Some twenty cables, up to 9 mm thick, must pass a robot's battery without being crushed when the pack is lowered in. Design what separates them.

Take the battery's side face as x 0, with the body's side plate 52 away and the floor as z 0. The battery is 300 long, stands on a 3 mm mat and is 175 high. Cross walls stand 2.5 beyond each of its ends. Cables enter the space through one cross wall at about z 132 and leave through the other at about z 44, so they need tying at several heights.

The floor is tapped M4 at x 22, in the middle of the battery's length and 110 to either side. The part also keeps the 30 kg pack from sliding sideways, with 2 mm of play. Under a 1 g knock that is 300 N. Build rate: 400 a year.

The body's side plate already forms one side of the cable space, so a simple angle is enough. It is laser-cut from 2 mm S235, folded once and powder coated.

The upright stands 2 mm from the battery and is 154 high, 22 above the middle of the cables' entry. The pack's 300 N push is held by the foot, which is 36 wide and turned toward the side plate. Three M4 screws hold it down, on the cable side, where the battery can't foul them.

Length is 290. That leaves 7.5 to each cross wall, so the part drops in easily and the cables can turn into their openings.

Cables change height along the way, so the upright has a grid of 20 slots for ties: five along, 55 apart, and four high, 40 apart. Each is 10 x 4. A tie passes behind the upright from one slot to another, and its back, about 1.2 thick, leaves 0.8 of the 2 mm gap to the battery. So the ties' heads go on the cable side, and the pack must be held off the upright as it is lowered, or it can catch the ties. The fold has an inside radius of 2, equal to the sheet.

CAD program (CadQuery, mm):

```python
"""Cable channel. With the right side wall it makes the harness's way past the battery, which it also locates.

x 0 is the upright's face toward the battery, 2 from the battery's side, and the side wall lies toward -x: the brief's x 22 is x -20 here.
"""

import cadquery as cq

MEMBER_Y = (485, 790)
CLEAR = {3: 3.4, 4: 4.5, 5: 5.5, 6: 6.6, 8: 9, 10: 11, 14: 15.5}  # ISO 273 clearance holes
BATTERY = (360, 300, 175)
BATTERY_X = -8
BATTERY_Y = sum(MEMBER_Y) / 2
CHANNEL_X, CHANNEL_W, CHANNEL_H, CHANNEL_L, CHANNEL_T = BATTERY_X - BATTERY[0] / 2 - 2, 36, 154, 290, 2  # beside the battery
CHANNEL_SCREWS = [(CHANNEL_X - 20, BATTERY_Y + y) for y in (-110, 0, 110)]
TIE_SLOT = (10, 4)
TIE_PITCH = (55, 40)
TIE_SLOTS = (5, 4)

channel = (
    cq.Workplane("XZ")
    .moveTo(-CHANNEL_W, 0)
    .lineTo(-2 * CHANNEL_T, 0)
    .tangentArcPoint((0, 2 * CHANNEL_T), relative=False)
    .lineTo(0, CHANNEL_H)
    .lineTo(-CHANNEL_T, CHANNEL_H)
    .lineTo(-CHANNEL_T, 2 * CHANNEL_T)
    .tangentArcPoint((-2 * CHANNEL_T, CHANNEL_T), relative=False)
    .lineTo(-CHANNEL_W, CHANNEL_T)
    .close()
    .extrude(CHANNEL_L / 2, both=True)
)

screw_holes = (
    cq.Workplane("XY")
    .pushPoints([(x - CHANNEL_X, y - BATTERY_Y) for x, y in CHANNEL_SCREWS])
    .circle(CLEAR[4] / 2)
    .extrude(CHANNEL_T)
)

tie_slots = (
    cq.Workplane("YZ", origin=(0, 0, CHANNEL_H / 2 + TIE_SLOT[1]))
    .rarray(*TIE_PITCH, *TIE_SLOTS)
    .slot2D(*TIE_SLOT)
    .extrude(-CHANNEL_T)
)

result = channel.cut(screw_holes).cut(tie_slots)
```
